- Operator's side wall of a welded headstock that encloses the drive of a coil winding machine. Workshop air outside, oily inside.
- Positions count from the lower corner at the door end.
- These end against its inner face: a 20 mm floor level with the foot, a 10 mm roof with its top at 1,150 mm, and a 20 mm spindle wall that ends at 860 mm. Bearers and a bulkhead also butt on it.
- On this side two M16 x 45 bolts hold the headstock down. They stand 130 and 730 mm along, 37 mm inside the wall, and are fitted and tightened from outside.
- A pocket of 3 mm sheet, 116 mm wide, 78 mm high and 64 mm deep, stands on the floor round each of these bolts. It is welded to the wall's inner face and shuts the bolt's access hole off from the drive, also while the flap is open.
- A 140 x 135 mm flap hangs before each bolt on an M6 shoulder screw with 8 mm of thread, 110 mm up.
- A 420 x 297 mm data plate is centred at 430 / 755 mm, with M4 screws at ±203 / ±141.5 mm.
- The coil's 1,800 N m holding torque loads the two side walls, 562 mm apart.
- 40 a year.

The brief asks for one flat side that closes the drive in, yet lets a spanner reach two bolts.

- **Plate:** 860 x 1,150 x 8 mm S235, laser-cut, welded in, stress-relieved, then tapped and painted.
- **Thickness:** the torque gives 1,800 / 0.562 = 3.2 kN up or down. Across the hand holes 640 x 8 mm remains, so that is only 0.6 MPa. The 8 mm instead gives the flap screws their full thread without nuts inside.
- **Hand holes:** 110 x 70 mm with 10 mm corners, starting 2 mm above the floor. A bolt is 55 mm long with its head, so it goes in upright. The flap overlaps the hole by 15 mm at each side.
- **Edges:** the wall covers the ends of roof and spindle wall. Its outer edges there are rounded to 5 mm after welding. The laser leaves all other cut edges sharp, even round the hand holes, where a hand goes in. Those of the hand holes on both faces, and the outer ones at the door end and along the foot, are therefore broken by 0.3 mm before the plate is welded in.
- **Data plate:** four M4 threads go straight into the wall.

CAD program (build123d, mm):

```python
"""Front wall."""

from build123d import *

EDGE_BREAK = 0.3  # on cut edges that a hand meets
TAB_T = 25
CHANNEL_H = 100
DECK_T = 10
DECK_Z = TAB_T + CHANNEL_H + DECK_T
WAY_T = 25
WAY_Z = DECK_Z + WAY_T
HEAD_L, HEAD_TOP, HEAD_EDGE_R = 860, 1310, 5
WALL_T = 8
PLATE_T = 20
FLOOR_Z = WAY_Z + PLATE_T
HEAD_BOLT_XS = [HEAD_L / 2 + s * 300 for s in (-1, 1)]
FLAP_PIVOT_Z = 270
HAND_HOLE_W, HAND_HOLE_H = 110, 70
DATA_W = 420
DATA_H = 297
DATA_Z = 915
DATA_SCREWS = [(u * (DATA_W / 2 - 7), v * (DATA_H / 2 - 7)) for u in (-1, 1) for v in (-1, 1)]
HANGING = (Align.CENTER, Align.CENTER, Align.MAX)


def spread(place, points, z=0):
    return [place * Pos(u, v, z) for u, v in points]


def drill(places, d, depth):
    with Locations(*places):
        Cylinder(d / 2, depth, align=HANGING, mode=Mode.SUBTRACT)


def block(xs, ys, zs, mode=Mode.ADD):
    with Locations((sum(xs) / 2, sum(ys) / 2, sum(zs) / 2)):
        Box(*(abs(b - a) for a, b in (xs, ys, zs)), mode=mode)


def rounded(w, h, r, places=((0, 0),), z=0):
    with BuildSketch(Plane.XY.offset(z)) as sketch:
        with Locations(*places):
            RectangleRounded(w, h, r)
    return sketch.sketch


def plate_faces(plate):
    """Its two broad faces, the lower one first."""
    return plate.faces().sort_by(SortBy.AREA)[-2:].sort_by(Axis.Z)


def cut_outs(plate):
    """The edges of its openings on both sides; round holes are filled by their screws."""
    return [edge for face in plate_faces(plate) for wire in face.inner_wires() if len(wire.edges()) > 1 for edge in wire.edges()]


def side_wall(outer_z):
    """x counts from the door end, y from the workshop floor: the plate's lower edge lies at y = 160. Its outer edges at roof and spindle wall are rounded after welding."""
    with BuildPart() as plate:
        block((0, HEAD_L), (WAY_Z, HEAD_TOP), (0, WALL_T))
        outer = plate.edges().filter_by_position(Axis.Z, outer_z - 1, outer_z + 1)
        fillet([outer.sort_by(axis)[-1] for axis in (Axis.X, Axis.Y)], HEAD_EDGE_R)
    add(plate.part)
    hand_holes = [(x, FLOOR_Z + HAND_HOLE_H / 2 + 2) for x in HEAD_BOLT_XS]
    extrude(rounded(HAND_HOLE_W, HAND_HOLE_H, 10, hand_holes), WALL_T, mode=Mode.SUBTRACT)
    drill([(x, FLAP_PIVOT_Z, WALL_T) for x in HEAD_BOLT_XS], 6, WALL_T)


with BuildPart() as wall:
    side_wall(WALL_T)
    drill(spread(Pos(HEAD_L / 2, DATA_Z, WALL_T), DATA_SCREWS), 4, WALL_T)
    free = [plate_faces(wall)[1].outer_wire().edges().sort_by(axis)[0] for axis in (Axis.X, Axis.Y)]  # at the door and along the foot
    chamfer([*free, *cut_outs(wall)], EDGE_BREAK)

result = wall.part
```
